A generator's fuel tank is bolted down by its rim at four corners, and engine shake must not reach the thin steel. Each corner has one soft piece above the rim and one below, all alike. Datum: the rim's middle plane, on the bolt's axis.
- Rim: two 0.8 mm sheets, with a 16 mm hole.
- Spacer: a steel tube round the bolt, 10 mm outside and 10 mm long, which takes the bolt's force.
- Flat steel faces 5 mm above and below the datum: a washer 25 mm across and a bracket.
- Load: a full tank of 146 N on four corners, doubled on bumps. The rim must not rattle or touch the spacer.
- Warm air from the engine; now and then a splash of petrol.
- 160,000 a year.

Natural rubber, compression moulded, gives the softness. The piece is a disc 22 mm across with a low spigot, 15.8 mm across and 0.8 mm high. The spigot fills the rim's hole through one sheet, so the pair from both sides keeps the rim off the spacer.

From the datum it is 5.6 mm high in a 5 mm space. The 0.6 mm squeeze is an eighth of the disc's 4.8 mm, and it holds the rim from both sides, so it can't rattle. The spacer sets that squeeze, however hard the bolt is tightened. A corner carries 37 N at rest and 73 N on bumps, which on the 179 mm² that meet the rim is still only 0.4 MPa.

The 9.7 mm bore grips the 10 mm spacer, so the parts stay together until the bolt goes in. The shape has no undercut and strips straight from the mould.

Natural rubber swells in petrol. A splash must be wiped off, and a soaked cushion replaced.

The part in FreeCAD (millimetres):

```python
"""Tank cushion."""

import FreeCAD as App
import Part
from FreeCAD import Vector

SPACER_D = 10
TANK_T = 0.8
CUSHION_HOLE = 16
CUSHION_H = 10
CUSHION_SQUEEZE = 0.6

plug = Part.makeCylinder((CUSHION_HOLE - 0.2) / 2, TANK_T)
flange = Part.makeCylinder(
    (CUSHION_HOLE + 6) / 2,
    CUSHION_H / 2 + CUSHION_SQUEEZE - TANK_T,
    Vector(0, 0, TANK_T),
)
bore = Part.makeCylinder((SPACER_D - 0.3) / 2, CUSHION_H)

cushion = plug.fuse(flange).cut(bore).removeSplitter()

result = cushion
Part.show(result)
```
